- Holds a ring of lamps on a moving training robot, and seats a 0.7 kg cone that players knock off and replace by hand.
- Datum: the cone's axis; z = 0 on the flat plate below. R means radius.
- Plate: M3 threads at R113, at 0, 90, 180 and 270°; cable hole at R30, 315°.
- Four lamp boards: R129.3 to 140.3, underside at z = 2.5. Thirty-two lamps at R134.8, every 11.25° from 5.625° on, legs 2.4 mm below; room for solder joints where boards meet, at 0, 90, 180 and 270°.
- Clear cover: rests at z = 6, R107 to 143.
- Steel ring for the cone's magnets: R93.5 to 104.5, 1 mm thick, top at z = 15.
- Cone: flat base at z = 15; skirt tapers from R91.3 there to R85.3 at z = 5.
- Lamp plug's socket, 7.4 × 5.8 × 7 mm: R65 to 72, 315°, facing the axis.
- 100 a year.

Seat, lamp trough and socket holder must stay in line, so they are one piece. It has pockets above and hollows below, which PA12 powder printing gives without a tool; a mould nearly 290 mm across would never pay at 100 a year.

The seat's mouth narrows from R92 to R86 over 10 mm, like the skirt, with 0.7 mm of play. A cone set down 6.7 mm off centre still finds its way in. The steel ring lies flush in a bed 1 mm deep, with 2 mm of nylon under it. The bed runs from R93 to 105, which gives the ring 0.5 mm at each edge, or 1 mm on the diameter, and leaves lips 1 mm wide. A nylon print can be 0.3% out, or 0.6 mm on 209 mm, so with only 0.5 mm on the diameter the ring might not go in.

The trough's floor is 2.5 mm thick, just more than the lamps' legs. Each lamp has a 6 mm hole, and four slots clear the solder joints. Most other walls are about 2 mm and the underside is hollow. Bosses at R113 let the cover's screws clamp through to the plate.

At 315° two arms reach in to the socket's pocket, and a 6 mm way between them leads the wires out to the lamps.

The part in FreeCAD (millimetres):

```python
"""Ring carrier."""

import math
import FreeCAD as App
import Part
from FreeCAD import Vector

RING_R, RING_H, RING_WALL = 143, 6, 2
TROUGH_IN, TROUGH_FLOOR = 128.5, 2.5
CONE_SEAT_IN, CONE_SEAT_OUT, CONE_SEAT_H = 86, 106, 15
FUNNEL, FUNNEL_H = 6, 10  # seat and skirt taper alike, and catch the cone 6.7 off centre
RING_SCREW_R = 113
MAGNET_CIRCLE = 99
SEAT_RING_W, SEAT_RING_T = 11, 1  # steel all round, so that the magnets hold however the cone is turned
FEED_ANGLE = 315
FEED_SOCKET_R = 72
FEED_WAY = 6
LEDS = 32
LED_CIRCLE = 134.8
ARCS = 4
ARC_W = 11
ARC_LINK = 42.5
CONNECTORS = {"XT60": (2, 7.2, 15.6, 8.2, 16, 24), "XT30": (2, 5, 10.2, 5.2, 10, 16), "MSTB3": (3, 5.08, 17.2, 8.6, 12, 22), "MiniFit4": (4, 4.2, 9.6, 9.6, 12.8, 20),
              "VH2": (2, 3.96, 7.9, 8.5, 11, 16.5), "VH3": (3, 3.96, 11.8, 8.5, 11, 16.5),
              "XH2": (2, 2.5, 7.4, 5.8, 7, 9.8), "XH4": (4, 2.5, 12.4, 5.8, 7, 9.8), "XH5": (5, 2.5, 14.9, 5.8, 7, 9.8), "XH6": (6, 2.5, 17.4, 5.8, 7, 9.8),
              "XH8": (8, 2.5, 22.4, 5.8, 7, 9.8), "XH12": (12, 2.5, 32.4, 5.8, 7, 9.8)}
COARSE = {1.6: 2, 3: 4, 4: 5}  # where a printed or folded piece sets the pattern
PRINT_GAP = 0.5  # between the steel ring and each edge of its bed, as a print this wide can be 0.6 out on the diameter
AXIS = Vector(0, 0, 1)


def polar(r, degrees):
    return r * math.cos(math.radians(degrees)), r * math.sin(math.radians(degrees))


def circle_of(diameter, count, start=0):
    return [polar(diameter / 2, start + 360 * k / count) for k in range(count)]


def half_section(*points):
    """The face of a round piece, as radius and height."""
    outline = [Vector(r, 0, z) for r, z in points]
    return Part.Face(Part.makePolygon(outline + outline[:1]))


def radial_box(r, long, wide, high, degrees):
    """A box on z = 0 that runs outward from radius r."""
    return Part.makeBox(long, wide, high, Vector(r, -wide / 2, 0)).rotated(Vector(0, 0, 0), AXIS, degrees)


RING_SCREWS = circle_of(2 * RING_SCREW_R, 4)

w, seat, (length, width, deep) = RING_WALL, CONE_SEAT_H, CONNECTORS["XH2"][2:5]
mouth, throat, under = CONE_SEAT_IN + FUNNEL, seat - FUNNEL_H, seat - SEAT_RING_T - w
carrier = half_section((RING_R, 0), (RING_R, RING_H), (RING_R - w, RING_H), (RING_R - w, TROUGH_FLOOR), (TROUGH_IN, TROUGH_FLOOR), (TROUGH_IN, RING_H), (CONE_SEAT_OUT, RING_H),
                       (CONE_SEAT_OUT, seat), (mouth, seat), (CONE_SEAT_IN, throat), (CONE_SEAT_IN, 0), (CONE_SEAT_IN + w, 0), (CONE_SEAT_IN + w, throat - 0.5), (mouth + 0.5, under),
                       (CONE_SEAT_OUT - w, under), (CONE_SEAT_OUT - w, RING_H - w), (TROUGH_IN - w, RING_H - w), (TROUGH_IN - w, 0)).revolve(Vector(0, 0, 0), AXIS, 360)

# bed of the steel ring
base = Vector(0, 0, seat - SEAT_RING_T)
bed = Part.makeCylinder(MAGNET_CIRCLE + SEAT_RING_W / 2 + PRINT_GAP, SEAT_RING_T + 1, base)
bed = bed.cut(Part.makeCylinder(MAGNET_CIRCLE - SEAT_RING_W / 2 - PRINT_GAP, SEAT_RING_T + 1, base))
carrier = carrier.cut(bed)

carrier = carrier.fuse([Part.makeCylinder(4.5, RING_H - 1, Vector(x, y, 0)) for x, y in RING_SCREWS]).removeSplitter()
holes = [Part.makeCylinder(COARSE[3] / 2, RING_H + 2, Vector(x, y, -1)) for x, y in RING_SCREWS]
holes += [Part.makeCylinder(3, RING_H + 2, Vector(x, y, -1)) for x, y in circle_of(2 * LED_CIRCLE, LEDS, 180 / LEDS)]  # room for the lamps' legs
link_w = ARC_W - 3
holes += [radial_box(LED_CIRCLE - link_w / 2, link_w, 2 * polar(LED_CIRCLE, 180 / ARCS - ARC_LINK)[1] + 4, TROUGH_FLOOR, 360 * k / ARCS)
          for k in range(ARCS)]  # and for the links' solder
carrier = carrier.cut(holes)

# tongue, and the way for the ring's lead
carrier = carrier.fuse(radial_box(FEED_SOCKET_R, CONE_SEAT_IN + 1 - FEED_SOCKET_R, length + 0.4 + 2 * w, RING_H - w, FEED_ANGLE)).removeSplitter()
carrier = carrier.cut(radial_box(FEED_SOCKET_R, LED_CIRCLE + 3.5 - FEED_SOCKET_R, FEED_WAY, RING_H - w, FEED_ANGLE))

# pocket of its socket
carrier = carrier.fuse(radial_box(FEED_SOCKET_R - deep, deep, length + 0.4 + 2 * w, width + 0.2 + w, FEED_ANGLE)).removeSplitter()
carrier = carrier.cut(radial_box(FEED_SOCKET_R - deep, deep, length + 0.4, width + 0.2, FEED_ANGLE))

result = carrier.removeSplitter()
Part.show(result)
```
